When a robot hand closes, its thumb takes the push of all four fingers: 40 N on the soft face that I'd like you to design. The push lands 15 mm beyond the tip joint, often with a sideways pull.

Take the tip joint as origin, x along its axis, y toward the nail, z toward the tip at z = 25.5. You sit on a hard plastic end piece that is 18 mm wide at z = 8 and narrows to the rounded tip. Its side edges run from y = -0.7 at z = 7.1 to y = 1.7 at the tip. Between them is a pocket, about 11 mm wide near the joint and tapering toward the tip. It runs from about z = 8 to 19, with its floor at y = 5 near the joint and y = 3 at the far end. Below z = 6.1 the plastic's own front lies near y = -8.3, and you carry on flush from there.

Dry rooms only. We build 500 hands a year.

40 N on a small face, with side pull, needs a soft body that cannot be dragged off. Silicone is moulded onto the primed plastic and fills its pocket, so a plug about 11 mm wide at the root takes the side pull as a key, not just the bond.

Plug and face together are about 11 mm deep under the load. That lets the pad shape itself to what it holds before the hard plastic behind it is felt.

The front carries on from the plastic at y = -8.3, is fullest near z = 8 at y = -8.4, and then falls back to the rounded tip. That keeps a broad, gently rounded field round z = 15, where the fingers meet it.

The grip pattern is nested arches round z = 11.5, at a pitch of 1.3 mm, and their legs run down to z = 7.6. The grooves are 0.45 mm wide and about 0.2 mm deep, so the ribs between them stay wider than the grooves and do not fold over.

The part in FreeCAD (millimetres):

```python
"""Thumb pad."""

import math
import FreeCAD as App
import Part
from FreeCAD import Vector

PRINT_GROOVE = 0.45
PRINT_SPLAY = 10
THUMB_TIP = [(-6, 8.7, -7, 9.4, -1.2, 3, 2.5), (3, 9, -7.9, 8.6, -1.2, 3, 2.5), (8, 9, -8.4, 7.5, -1.1, 2.6, 2.4), (13, 8.5, -8, 6.5, -0.5, 2.3, 2.3), (17, 7.6, -6.7, 5.9, 0.1, 2.2, 2.2), (20.5, 6.2, -4.6, 5.1, 0.6, 2.1, 2.1),
             (23, 4.6, -2.6, 4.3, 1, 2.1, 2.1), (24.6, 2.9, -0.7, 3.3, 1.2, 2, 2), (25.3, 1.5, 0.4, 2.5, 1.3, 2, 2), (25.5, 0.7, 0.9, 2.1, 1.3, 2, 2)]
THUMB_PAD = [(-12, 5.6), (-0.7, 7.1, 1.5), (1.8, 26.5)]  # (y, z) of the pad's edge
THUMB_WHORL = (7.6, 11.5, 25, 1.3)  # z of its base, its heart and its top; pitch


def smooth(rows, at):
    """The row at that value of its first column, on curves through the given rows that never overshoot."""
    k = min(max(sum(r[0] <= at for r in rows) - 1, 0), len(rows) - 2)
    step = rows[k + 1][0] - rows[k][0]
    t = min(max((at - rows[k][0]) / step, 0), 1)

    def slope(i, c):
        rates = [(b[c] - a[c]) / (b[0] - a[0]) for a, b in zip(rows[max(i - 1, 0):i + 1], rows[max(i - 1, 0) + 1:i + 2])]
        p, q = rates[0], rates[-1]
        return 2 * p * q / (p + q) if p * q > 0 else 0

    return [(1 + 2 * t) * (1 - t) ** 2 * a + t * (1 - t) ** 2 * step * slope(k, c) + t * t * (3 - 2 * t) * b + t * t * (t - 1) * step * slope(k + 1, c)
            for c, (a, b) in enumerate(zip(rows[k], rows[k + 1]))]


def lengths(points):
    """The distance run at each point along a line of points."""
    run = [0]
    for a, b in zip(points, points[1:]):
        run.append(run[-1] + math.dist(a, b))
    return run


def spaced(points, count):
    """count + 1 points at even steps along a line of points."""
    run = lengths(points)
    out = []
    for s in (run[-1] * k / count for k in range(count + 1)):
        i = min(sum(r <= s for r in run) - 1, len(points) - 2)
        t = (s - run[i]) / (run[i + 1] - run[i])
        out.append(tuple(a + (b - a) * t for a, b in zip(points[i], points[i + 1])))
    return out


def half_section(row, side, draft=0.03):
    """Points over the front (-1) or back (1) of a section, which leans in from its widest line by the draft."""
    z, half, front, back, mid, *full = row
    high, power = (back - mid, full[1]) if side > 0 else (front - mid, full[0])
    turns = [k * math.pi / 200 for k in range(201)]
    rise = [math.sin(t) ** (2 / power) if 0 < k < 200 else 0 for k, t in enumerate(turns)]
    return [((half - draft * abs(high) * r) * math.copysign(abs(math.cos(t)) ** (2 / power), math.cos(t)), mid + high * r, z) for t, r in zip(turns, rise)]


def spline(points):
    """An edge through these points, one unit of its parameter apart."""
    curve = Part.BSplineCurve()
    curve.interpolate(Points=[Vector(*p) for p in points], Parameters=[float(k) for k in range(len(points))])
    return curve.toShape()


def section(front, back):
    """A closed outline through two rows of points with the same ends."""
    return Part.Wire([spline(front), spline(back)])


def limb(rows, steps=16):
    """A smooth solid along z through rows of sections."""
    run = lengths([r[:2] for r in rows])
    table = [(s, *r) for s, r in zip(run, rows)]
    even = [smooth(table, run[-1] * k / steps)[1:] for k in range(steps + 1)]
    return Part.makeLoft([section(*(spaced(half_section(r, side), 14) for side in (-1, 1))) for r in even], True, False, False, 8)


def outline(corners):
    """A face through corners (y, z) or (y, z, radius)."""
    ends = []
    for a, b, c in zip(corners[-1:] + corners[:-1], corners, corners[1:] + corners[:1]):
        p = Vector(0, *b[:2])
        if len(b) < 3 or not b[2]:
            ends.append((p, p, p))
            continue
        back, on = (Vector(0, *a[:2]) - p).normalize(), (Vector(0, *c[:2]) - p).normalize()
        half = math.acos(back.dot(on)) / 2
        middle = p + (back + on).normalize() * (b[2] / math.sin(half) - b[2])
        ends.append((p + back * (b[2] / math.tan(half)), middle, p + on * (b[2] / math.tan(half))))
    edges = []
    for a, b in zip(ends, ends[1:] + ends[:1]):
        if (a[2] - a[0]).Length > 1e-6:
            edges.append(Part.Arc(*a).toShape())
        if (a[2] - b[0]).Length > 1e-6:
            edges.append(Part.makeLine(a[2], b[0]))
    return Part.Face(Part.Wire(edges))


def prism(face, start, end):
    """That face drawn out along x."""
    return face.translated(Vector(start, 0, 0)).extrude(Vector(end - start, 0, 0))


def turned(point, degrees, about=(0, 0)):
    """A point (u, v) turned about another."""
    a, u, v = math.radians(degrees), point[0] - about[0], point[1] - about[1]
    return (about[0] + u * math.cos(a) - v * math.sin(a), about[1] + u * math.sin(a) + v * math.cos(a))


def polar(radius, degrees, about=(0, 0)):
    return turned((about[0] + radius, about[1]), degrees, about)


def drafted(corners_at, *places):
    """A solid along y through outlines (x, z) that depend on y."""
    wires = []
    for y in places:
        points = [Vector(x, y, z) for x, z in corners_at(y)]
        wires.append(Part.makePolygon(points + points[:1]))
    return Part.makeLoft(wires, True, True)


def bead(points, d, toward):
    """A round cord along a curve through these points; its seam looks toward that direction."""
    path = spline(points)
    rings = []
    for k, p in enumerate(points):
        along = path.tangentAt(float(k))
        x_dir = along.cross(Vector(*toward)).cross(along)
        ring = Part.Wire([Part.makeCircle(d / 2)])
        ring.Placement = App.Placement(Vector(*p), App.Rotation(x_dir, along.cross(x_dir), along, "ZXY"))
        rings.append(ring)
    return Part.makeLoft(rings, True, False, False, 8)


def whorl(base, heart, top, pitch):
    """Lines of points (x, z): nested arches about the heart, whose legs spread down to the base."""
    lines = []
    for r in (pitch * (k + 0.7) for k in range(int((top - heart) / pitch))):
        crown = [polar(r, a, (0, heart)) for a in range(PRINT_SPLAY, 181 - PRINT_SPLAY, 5)]
        x = crown[0][0] + (crown[0][1] - base) * math.tan(math.radians(PRINT_SPLAY))
        lines.append([(x, base), *crown, (-x, base)])
    return lines


def fingerprint(body, rows, lines):
    """Grooves where these lines (x, z) fall on the front of a fingertip."""
    face = min([f for f in body.Faces if isinstance(f.Surface, Part.BSplineSurface)], key=lambda f: f.CenterOfMass.y)
    surface = face.Surface
    grooves = []
    for line in lines:
        points = []
        for x, z in spaced(line, 90):
            if abs(x) < smooth(rows, z)[1] - 0.18:
                hits = Part.Line(Vector(x, -20, z), Vector(x, 20, z)).intersectCS(surface)[0]
                points.append((x, min(h.Y for h in hits), z))
        grooves.append(bead(spaced(points, 18), PRINT_GROOVE, (0, -1, 0)))
    return grooves


def thumb_plug():
    """The pocket in the thumb's tip, which the pad fills."""
    side = outline([(-12, 7.7), (5, 8, 0.8), (3, 19, 0.8), (-12, 19.8)])
    return prism(side, -7, 7).common(drafted(lambda y: [(-5.8 + 0.05 * y, 7), (5.8 - 0.05 * y, 7), (3.4 - 0.05 * y, 21), (-3.4 + 0.05 * y, 21)], -13, 8))


def thumb_pad_zone():
    return prism(outline([*THUMB_PAD, (-12, THUMB_PAD[-1][1])]), -12, 12).fuse(thumb_plug()).removeSplitter()


thumb_tip_body = limb(THUMB_TIP, 22)
thumb_grooves = fingerprint(thumb_tip_body, THUMB_TIP, whorl(*THUMB_WHORL))

result = thumb_tip_body.common(thumb_pad_zone()).cut(thumb_grooves)
Part.show(result)
```
